Cover for the cells of a children's handset. By toy rules it may open only with a tool, and whatever fastens it must stay with it when it is off.

Datum: the handset's underside, z into the handset. The recess is 60 × 32.8 mm with 2 mm corners, centred at (0, -2), and 1.4 mm deep. At (0, 19) it continues as a round-ended ear, 7.6 mm wide, whose round end is 3.2 mm deep. A brass insert with an M2 thread lies there, from z = 7 to 10. At the opposite edge a window 8.8 mm wide goes through the frame from y = -18.9 to -16.4. Beyond it the frame is 3 mm thick, with free room above.

Two AA cells lie in the bay, 1.7 mm above the underside. Their springs push lengthwise, so the cover carries only the cells' 46 g and the shock of a drop. 200,000 a year.

One tool-only fastener is enough if the other edge hooks in. So the cover has a tab at one end and a screw at the other, in one ABS moulding.

The plate is 1.4 mm thick, flush with the underside and clear of the cells, with 0.2 mm of play all round. The tab is 8 mm wide and 1.2 mm thick. It goes through the window and reaches 1.3 mm past its edge, 0.1 mm above the frame, so the cover tilts in and then lies flat.

At the ear a cup, 4.8 mm wide and 2 mm deep, sinks the screw's head. Below it 1.2 mm of plastic remains, with a 1.6 mm hole. That is tapping size for M2. The screw is 8 mm long, with thread only on its last 3 mm and a 1.4 mm neck above. The thread is run through the hole once; then the neck turns freely and the screw cannot fall out.

The part in CadQuery (millimetres):

```python
"""Battery door."""

import cadquery as cq

RIB = 1.2  # root of a rib
PLAY = 0.2  # between moulded pieces that pass each other
SMALL_WELL = 5  # the bore that sinks a small screw's head
PAD_WALL = 1.6
BAY_Y = -2
DOOR, DOOR_HALF, DOOR_SCREW_Y, DOOR_TAB, DOOR_EAR_Z = 1.4, (30, 16.4), 19, 8, 3.2
DOOR_HOLE = 1.6
TAB_ROOM = 0.5

DOOR_BACK = BAY_Y - DOOR_HALF[1]
DOOR_SCREW_Z = DOOR_EAR_Z - RIB


def bore(at, d, start, end):
    return cq.Workplane("XY", origin=(*at, start)).circle(d / 2).extrude(end - start)


def door_plate(less):
    ear = SMALL_WELL + 2.6 - 2 * less
    plate = (
        cq.Workplane("XY", origin=(0, BAY_Y, 0))
        .rect(2 * (DOOR_HALF[0] - less), 2 * (DOOR_HALF[1] - less))
        .extrude(DOOR)
        .edges("|Z")
        .fillet(2 - less)
    )
    return plate.union(
        cq.Workplane("XY", origin=(0, DOOR_SCREW_Y - 3, 0)).slot2D(6 + ear, ear, 90).extrude(DOOR)
    )


hook, reach = DOOR + PAD_WALL + 0.1, 1.5 + TAB_ROOM

# the tab hooks over the frame
tab = (
    cq.Workplane("YZ", origin=(0, DOOR_BACK + PLAY, 0))
    .polyline([(0, DOOR), (RIB, DOOR), (RIB, hook + RIB), (-reach, hook + RIB), (-reach, hook), (0, hook)])
    .close()
    .extrude(DOOR_TAB / 2, both=True)
)

result = (
    door_plate(PLAY)
    .union(bore((0, DOOR_SCREW_Y), SMALL_WELL + 2.6 - 2 * PLAY, DOOR, DOOR_EAR_Z))
    .cut(bore((0, DOOR_SCREW_Y), SMALL_WELL - 0.2, 0, DOOR_SCREW_Z))
    .cut(bore((0, DOOR_SCREW_Y), DOOR_HOLE, 0, DOOR_EAR_Z))
    .union(tab)
)
```
